- Joins a 100 mm robot wheel to its gearmotor's shaft, and must come off with a hex key.
- Datum: the wheel's seat face, at the bottom of a recess 57.5 mm across and 0.5 mm deep. The wheel's bore is 27.5 mm.
- M4 bolts come through the wheel on a 47.5 mm circle: six places at 60°, three in use. They stand 10 mm out of the seat and take lock nuts 5 mm high.
- Shaft: 6 mm, 5.5 mm over its flat. It ends 10 mm short of the seat; the flat is 14 mm long.
- The gearbox's fixed boss ends 25 mm from the seat.
- Torque up to 1.2 N·m, both ways. The floor pushes with up to 33 N, 28 mm beyond the seat.
- 3,000 a year, for indoor use.

Everything here is round and must run true, so I turn it from 6061-T6 bar and cut bore, pilot and flange face in one chucking. A pilot 27.3 mm across and 3 mm long centres the wheel.

The flange is 56 mm across, to enter the recess. It is 4.5 mm thick, so a bolt ends 0.5 mm past its lock nut. The 22 mm boss is 20 mm long. It stops 0.5 mm short of the gearbox and covers 14.5 mm of shaft.

An M4 cap screw, 10 mm from the boss's end, lands on the flat. To hold 1.2 N·m on a tip that reaches 1.5 mm off centre, it must press with 800 N; tightened to 1.5 N·m it gives about 1.9 kN. The 8 mm wall holds two diameters of thread. A second M4 hole at 90° takes a set screw.

The part in build123d (millimetres):

```python
"""Hub."""

from build123d import *

SHAFT_D = 6
HUB_D, HUB_L = 22, 20
FLANGE_D, FLANGE_T = 56, 4.5
PILOT_L, PILOT_PLAY = 3, 0.2
HUB_SCREW_AT = 10  # from the hub's end
HUB_CHAMFER = 0.5
BORE_D, BOLT_PCD = 27.5, 47.5
CLEAR = {2.5: 2.7, 3: 3.4, 4: 4.4, 5: 5.4}  # clearance holes


def half_section(points):
    """A half section (radius, z), to be revolved about Z."""
    with BuildSketch(Plane.XZ) as section:
        Polygon(*points, align=None)
    return section.sketch


def hub_profile():
    """The outside, (radius, z) from the pilot's end to the boss's end."""
    pilot, flange, boss, end, c = (BORE_D - PILOT_PLAY) / 2, FLANGE_D / 2, HUB_D / 2, -FLANGE_T - HUB_L, HUB_CHAMFER
    return [(pilot - c, PILOT_L), (pilot, PILOT_L - c), (pilot, 0), (flange - c, 0), (flange, -c), (flange, c - FLANGE_T), (flange - c, -FLANGE_T),
            (boss, -FLANGE_T), (boss, end + c), (boss - c, end)]


bore, end, c = SHAFT_D / 2, -FLANGE_T - HUB_L, HUB_CHAMFER
with BuildPart() as hub:
    revolve(half_section([(bore, PILOT_L - c), (bore + c, PILOT_L), *hub_profile(), (bore + c, end), (bore, end + c)]), Axis.Z)
    with PolarLocations(BOLT_PCD / 2, 6):
        Hole(CLEAR[4] / 2)
    for way in ((1, 0, 0), (0, -1, 0)):  # the cap screw on the flat, then the set screw
        with BuildSketch(Plane((0, 0, end + HUB_SCREW_AT), z_dir=way)):
            Circle(4 / 2)
        extrude(amount=HUB_D, mode=Mode.SUBTRACT)

result = hub.part
```
